Each folding arm of a toy quadcopter turns on a hollow post. This part closes the post, keeps the arm on, and holds it at both ends of its 120° swing until about 0.05 N m is applied.

Datum: post axis, z 0 at the post's end face, angles from mid-swing.

- Post: 10.9 mm outside, 8.8 bore. Pilot holes for 1.4 mm screws at radius 3.4, 145° and 215°. Rim notches 1.06 wide at 115°, 180° and 245°. The rim is cut away on the side facing 0°.
- Arm's eye: 11.25 bore, 14 outside, face at z −0.25 when it rests on its seat. With the arm at mid-swing, its two radial grooves lie at 82.5° and −42.5°, 0.55 deep, with 50° flanks.
- Four 0.6 mm leads leave through the centre in a soft sleeve, 3.5 mm outside. They are already in place when this part goes on.
- Lift presses the eye against the rim with up to 4 N.

Yearly quantity: 400,000.

One piece has to be washer, spring and detent, so I choose acetal: it springs back and slides well on the arm. It is a moulded disc, 14 mm across and 1.1 mm thick.

A 1.6 mm slot from the centre to the edge lets the leads slip in sideways. It also parts the unsupported side into two springy lobes. One lobe carries a radial ridge at 20°, 0.65 mm high. As the arm swings, the ridge rides on the eye and lifts the lobe by 0.65 − 0.25 = 0.4 mm. At each stop the groove lies 2.5° further on, so the ridge bears on its flank and pushes the arm home.

Three keys, 1 mm wide, drop into the post's notches. They centre the disc and take the detent's torque, so the two screws only clamp. The 3.4 mm centre hole squeezes the sleeve by 0.1 mm.

The part in CadQuery (millimetres):

```python
"""Hinge disc."""

import math
import cadquery as cq

CLEAR_D = 1.6
EYE_D = 14
EYE_BORE = 11.25
POST_D = 10.9
POST_BORE = 8.5
DISC_T, DISC_HOLE, DISC_SLOT = 1.1, 3.4, 1.6
DISC_SCREWS = [(3.4 * math.cos(math.radians(a)), 3.4 * math.sin(math.radians(a))) for a in (145, 215)]
KEY_W, KEY_H, KEY_ANGLES = 1, 1, (115, 180, 245)  # keys under the disc centre and clock it on the post
DETENT_W = 0.6
DETENT_H = 0.65
DETENT_FLANK = 50
DETENT_AT = 20


def hinge_key():
    """A key that hangs under the disc."""
    inner, outer = POST_BORE / 2, POST_D / 2 - 0.15
    return (
        cq.Workplane("XY", origin=(inner, 0, -KEY_H))
        .box(outer - inner, KEY_W, KEY_H + 0.5, centered=(False, True, False))
    )


def detent(inner, outer):
    """A radial ridge with sloping flanks that hangs from z = 0."""
    tip = DETENT_W / 2
    root = tip + (DETENT_H + 0.1) / math.tan(math.radians(DETENT_FLANK))
    return (
        cq.Workplane("YZ", origin=(inner, 0, 0))
        .polyline([(-tip, -DETENT_H), (tip, -DETENT_H), (root, 0.1), (-root, 0.1)])
        .close()
        .extrude(outer - inner)
    )


def make_hinge_disc():
    """The wire slot parts it into two springy lobes; one carries the detent ridge, which presses the arm against its stop and lets go at about 0.05 N m."""
    disc = (
        cq.Workplane("XY")
        .circle(EYE_D / 2)
        .circle(DISC_HOLE / 2)
        .pushPoints(DISC_SCREWS)
        .circle(CLEAR_D / 2)
        .extrude(DISC_T)
    )
    slot = cq.Workplane("XY").box(EYE_D, DISC_SLOT, DISC_T, centered=(False, True, False))
    ridge = detent(EYE_BORE / 2 + 0.1, EYE_D / 2 - 0.15)
    disc = disc.cut(slot).union(ridge.rotate((0, 0, 0), (0, 0, 1), DETENT_AT))
    for angle in KEY_ANGLES:
        disc = disc.union(hinge_key().rotate((0, 0, 0), (0, 0, 1), angle))
    return disc


result = make_hinge_disc()
```
